A robot's chest needs one carrier for its electronics, standing on four spacers that end 45 mm in front of the trunk's axis, 1 mm clear of two battery packs. Heights count from the waist's centre and widths from the middle, plus toward the robot's left: spacers at ±70, heights 136 and 326; power board supports at ±70, heights 80 and 170, and at 0/80 and 2.5/143; two 210 g computers at ±46, heights 213 and 307; a stop receiver at -53.5/201.5 and -74.5/184.5; a 40 x 16 mm speaker at height 339; chest cover pillars at ±82.5, heights 165 and 285. Two battery sockets at heights 216 and 311 push noses of 17.4 x 12.4 mm through to the packs and fix 12.5 mm each side, and the arm cables climb both edges and need holding at 200 and 255; 2,000 a year.

Everything sits in one plane, so a flat sheet does the job without bends. I take 3 mm 5052-H32, cut by laser and tumbled to remove the burrs. Three millimetres gives six turns of M3 thread, so boards, computers, receiver and sockets screw straight into the sheet without nuts behind, where the packs leave only 1 mm.

The outline is 156 mm wide and grows to 176 mm only between heights 155 and 292, where the cover's pillars stand. A tab 48 mm wide at the top carries the speaker.

The openings for the sockets' noses are 18 x 13 mm, 0.3 mm free all round, so the screws and not the edges locate them. Small slots at ±82 take cable ties for the arm leads. Two windows of 38 x 98 mm behind the power board remove about 60 g.

CAD program (CadQuery, mm):

```python
"""Deck. The plate in the chest that carries the boards and the packs' docks.

x is the width from the middle toward the robot's left, y the height above the waist's centre, and z points forward, away from the packs; z = 0 is the face next to them, 45 in front of the trunk's axis."""

import cadquery as cq


def rounded(width, height, r, *points):
    """Blocks through the deck with round corners, centred on the points."""
    return cq.Workplane("XY").pushPoints(points).rect(width, height).extrude(DECK).edges("|Z").fillet(r)


CLEAR = {2: 2.4, 2.5: 2.9, 3: 3.4, 4: 4.5, 5: 5.5, 6: 6.6}

BAY_HEIGHT = 90
BAYS = (138, 233)
DECK = 3
DECK_POINTS = [(k * 70, z) for k in (1, -1) for z in (136, 326)]
DECK_TIE, DECK_TIES = 82, (200, 255)  # slots for cable ties
DOCKS, DOCK_HOLE = (BAYS[0] + BAY_HEIGHT - 12, BAYS[1] + BAY_HEIGHT - 12), 12.5
DOCK_NOSE = (17.4, 12.4)
DOCK_GAP = 0.3
DOCK_POINTS = [(k * DOCK_HOLE, z) for z in DOCKS for k in (1, -1)]
POWER_HOLES = [*[(u * 70, v * 45) for u in (1, -1) for v in (1, -1)], (0, -45), (2.5, 18)]
POWER_AT = (0, 125)
RECEIVER_AT, RECEIVER_HOLES = (-64, 193), [(10.5, 8.5), (-10.5, -8.5)]
COMPUTER_HOLES = [(0, 47), (0, -47)]
COMPUTER_AT = [(k * 46, 260) for k in (1, -1)]
CHEST_POINTS = [(y, z) for y in (82.5, -82.5) for z in (165, 285)]

SIDE = [(78, 73), (78, 145), (88, 155), (88, 292), (78, 302), (78, 332), (24, 332), (24, 349)]

clear_holes = DECK_POINTS + CHEST_POINTS
tapped_holes = [
    (u + at[0], v + at[1])
    for at, holes in (
        (POWER_AT, POWER_HOLES),
        *[(at, COMPUTER_HOLES) for at in COMPUTER_AT],
        (RECEIVER_AT, RECEIVER_HOLES),
    )
    for u, v in holes
] + DOCK_POINTS

deck = (
    cq.Workplane("XY")
    .polyline(SIDE + [(-x, y) for x, y in reversed(SIDE)])
    .close()
    .extrude(DECK)
)
deck = deck.edges("|Z").filter(lambda e: abs(e.Center().x) > 70).fillet(8)
deck = deck.edges("|Z").filter(lambda e: abs(e.Center().x) < 25).fillet(6)

wide, high = DOCK_NOSE
deck = (
    deck
    .cut(rounded(wide + 2 * DOCK_GAP, high + 2 * DOCK_GAP, 1 + DOCK_GAP, *[(0, z) for z in DOCKS]))
    .cut(rounded(38, 98, 8, (-27, 141), (27, 141)))
    .cut(rounded(2.4, 6, 1, *[(k * DECK_TIE, z) for k in (1, -1) for z in DECK_TIES]))
)

deck = deck.cut(cq.Workplane("XY").pushPoints(clear_holes).circle(CLEAR[3] / 2).extrude(DECK))
deck = deck.cut(cq.Workplane("XY").pushPoints(tapped_holes).circle(3 / 2).extrude(DECK))

result = deck
```
